During launch each folded solar wing of a satellite is bolted to the hull through a release nut. The nut needs a firm seat on the hull's sloping wall.

- Wall: 5 mm aluminium, 1,116 mm radius at the nut's centre, growing 0.086 mm for each millimetre toward the wide end. It holds 1 bar and must not be pierced. A 12 mm ring frame stands behind it.
- Nut: 60 mm diameter, 50 mm high, on an M16 stud 15 mm long. Its axis must be square to the hull's axis.
- The nut must end below a cover plate whose inside lies at 1,229 mm radius.
- Worst load, at the nut's outer end: 3.2 kN along the hull and 1.3 kN outward.

There are two wings, with one seat each at this height, and one satellite a year.

The seat turns a sloping wall into a face parallel to the hull's axis. A block of 6061-T6 bar, 70 mm along the hull and 40 mm across, has its back sawn to the wall's 4.9° slope and is welded on over the ring frame. It is 28 mm thick at the narrow end of the hull and 22 mm at the other.

The length lies along the hull because the large load does. At the wall the moment is 3,200 × 0.075 = 240 N m, and 40 × 70²/6 = 32,700 mm³ keeps the bending at 7.3 MPa. The outward pull adds 1,300/(40 × 70) = 0.5 MPa, so the block sees 7.8 MPa. The back stays flat across, since the wall falls away only 0.2 mm at its edges.

The M16 thread runs through 25 mm of metal at the centre. The 15 mm stud ends 10 mm short of the wall, which stays whole and gas-tight. The nut's end then lies at 1,191 mm, 38 mm under the cover plate.

CAD program (build123d, mm):

```python
"""High release pad. The origin is the centre of the face that carries the nut; z points away from the hull's axis, x along the hull toward its narrow end.
In the functions below, x and z are the hull's own: z runs along its axis toward the wide end."""

from build123d import *

STUD_D = 16
RING = 12
FOOT_T = 20
DECK_T = 20
SHIM = 6
FLANGES = {"payload": (2170, 410, 24), "cone": (3838, 885, 48), "instrument": (4378, 1068, 64), "service": (5600, 1182, 90)}
FLANGE_SCREW_L = 40
BASE_OUT = 12
PAYLOAD_WAIST = [(426, 2500), (800, 2950)]
RING_FRAMES = {"Payload frame low": ("payload", 3250, 110), "Payload frame high": ("payload", 3500, 110), "Instrument frame low": ("instrument", 4820, 80),
               "Instrument frame high": ("instrument", 5290, 110), "Service frame": ("service", 5884, 60), "Cone frame": ("cone", 3969, 100)}  # section, z, width
AFT_Z = 6570
DRUM_TOP_R = 1310
FACED_T = 19
BARREL_FLANGE = FACED_T
HOLD_DOWNS = {"high": "Instrument frame low", "low": "Payload frame low"}
RELEASE_PAD = (25, 40, 70)


def holes(d, spots, along, depth):
    with Locations(*[Plane(at, z_dir=along) for at in spots]):
        Cylinder(d / 2, depth, align=(Align.CENTER, Align.CENTER, Align.MIN), mode=Mode.SUBTRACT)


DOWN = (0, 0, -1)
SECTIONS = list(FLANGES)
GRIPS = {"payload": (BARREL_FLANGE, 35), "cone": (RING, 30), "instrument": (DECK_T, FLANGE_SCREW_L), "service": (RING, 30)}  # the plate under each flange, and the bolts' length


def foot_z(name):
    return FLANGES[name][0] + SHIM


def flank(name):
    """The outside of a section's shell, foot to top, as (radius, z)."""
    above = SECTIONS[SECTIONS.index(name) + 1:]
    top = (FLANGES[above[0]][1], FLANGES[above[0]][0] - GRIPS[above[0]][0]) if above else (DRUM_TOP_R, AFT_Z)
    return [(FLANGES[name][1] + BASE_OUT, foot_z(name) + FOOT_T), *(PAYLOAD_WAIST if name == "payload" else []), top]


def hull_r(name, z):
    (r0, z0), (r1, z1) = flank(name)[-2:]
    return r0 + (r1 - r0) * (z - z0) / (z1 - z0)


def hull_slope(name):
    return hull_r(name, 1) - hull_r(name, 0)


def hold_down(level):
    """A release nut's section and z, on the hull's +x side."""
    section, z, _ = RING_FRAMES[HOLD_DOWNS[level]]
    return section, z + RING / 2


level = "high"

t, w, h = RELEASE_PAD
with BuildPart() as part:
    Box(h, w, 2 * t, align=(Align.CENTER, Align.CENTER, Align.MAX))
    split(bisect_by=Plane((0, 0, -t), z_dir=(hull_slope(hold_down(level)[0]), 0, 1)))
    holes(STUD_D, [(0, 0, 0)], DOWN, 2 * t)

result = part.part
```
